In a toy robot's waist a steel spindle stands still while the trunk turns round it by 75 degrees each way. A part fixed on that spindle has to push a nylon slider in the trunk, which lifts an arm. The spindle ends in a seat of 2.6 mm diameter and 3 mm long, above a step that is the datum; the seat's knurl stands 0.2 mm over it. The slider is 3 mm thick and its underside is 3.4 mm above the step. Its slot is 5.2 mm wide and opens into arcs of 16.5 mm radius, which lie about the spindle at the end of its stroke. A lid lies 6.6 mm above the step, and a bearing's boss ends 0.3 mm below it. In front, a rail of the trunk stands 18.25 mm from the spindle and rises to 3.3 mm above the step. If the arm is held, the full 0.15 N m of the waist's motor goes through this part. It must be set straight ahead on assembly without measuring; a 2 mm hole in the plate below, 14 mm from the spindle, marks that direction while the trunk is straight, for the plate turns with the trunk. Yearly need: 100,000.

A pin of 5 mm runs in the slot with 0.1 mm on each side. Its outer edge has to follow the 16.5 mm arcs, so it stands 16.5 - 2.5 = 14 mm from the spindle.

If the slider is held with the trunk straight, the pin takes 0.15 N m / 14 mm, or about 11 N. That acts some 1.7 mm above the crank's arm and bends the hollow pin with about 1.5 MPa. The force grows as the pin nears the arcs, where its lever about the spindle shrinks, but even five times as much gives only 8 MPa, so plastic will do. Acetal slides well on the nylon slider, and injection moulding makes arm and pin in one piece.

The arm is 8 mm wide and 3 mm thick, which uses the whole knurl and leaves 0.4 mm under the slider. Its round end reaches 14 + 4 = 18 mm from the spindle and passes the rail with 0.25 mm to spare. Its bore of 2.57 mm is pressed over the knurl down to the step. The torque shears the plastic there with about 5 MPa.

A 2 mm hole runs right through the pin. With the trunk held straight, a peg put through it into the plate below holds the angle while the crank is pressed on.

The model, in build123d:

```python
"""Waist crank. It stands still on the spindle, pressed down to the step; the trunk turns the slider (PUSHER) past its pin.

z runs up the spindle's axis, with the step at z = CRANK_Z = 119.1; the arm points along x, which is set straight ahead on assembly.
"""

import math
from build123d import *

END_D = 2.6
GRIP = 0.03
END_Z = 16.5
PUNCH_UNIT_Z = 102.6
CRANK_R, CRANK_W, CRANK_T, CRANK_PIN_D, TIMING_D = 14, 8, 3, 5, 2
PUSHER_T = 3


def tan(degrees):
    return math.tan(math.radians(degrees))


def level(z):
    return Plane.XY.offset(z)


def cone(tip, way, d, length, draft=0.8):
    """A boss or core pin: d across at its tip, widening along way."""
    if not draft:
        return Solid.make_cylinder(d / 2, length, Plane(tip, z_dir=way))
    return Solid.make_cone(d / 2, d / 2 + length * tan(draft), length, Plane(tip, z_dir=way))


def post(at, d, tip, root, draft=0.8):
    """The same along z, at x, y."""
    return cone((*at, tip), (0, 0, root - tip), d, abs(root - tip), draft)


def lead_in(at, way, d, size=0.3):
    """The chamfer at the mouth of a bore that runs along way."""
    return Solid.make_cone(d / 2 + size, d / 2 - 0.1, size + 0.1, Plane(at, z_dir=way))


CRANK_Z = PUNCH_UNIT_Z + END_Z

top = CRANK_Z + CRANK_T
with BuildPart() as crank:
    with BuildSketch(level(CRANK_Z)):
        with Locations((CRANK_R / 2, 0)):
            SlotCenterToCenter(CRANK_R, CRANK_W)
    extrude(amount=CRANK_T)
    add(post((CRANK_R, 0), CRANK_PIN_D, top + PUSHER_T, top, 0))
    chamfer(crank.edges().group_by(Axis.Z)[-1], 0.3)
    add([post((0, 0), END_D - GRIP, CRANK_Z, top, 0), lead_in((0, 0, CRANK_Z), (0, 0, 1), END_D - GRIP, 0.1), post((CRANK_R, 0), TIMING_D, CRANK_Z, top + PUSHER_T, 0)], mode=Mode.SUBTRACT)

result = crank.part
```
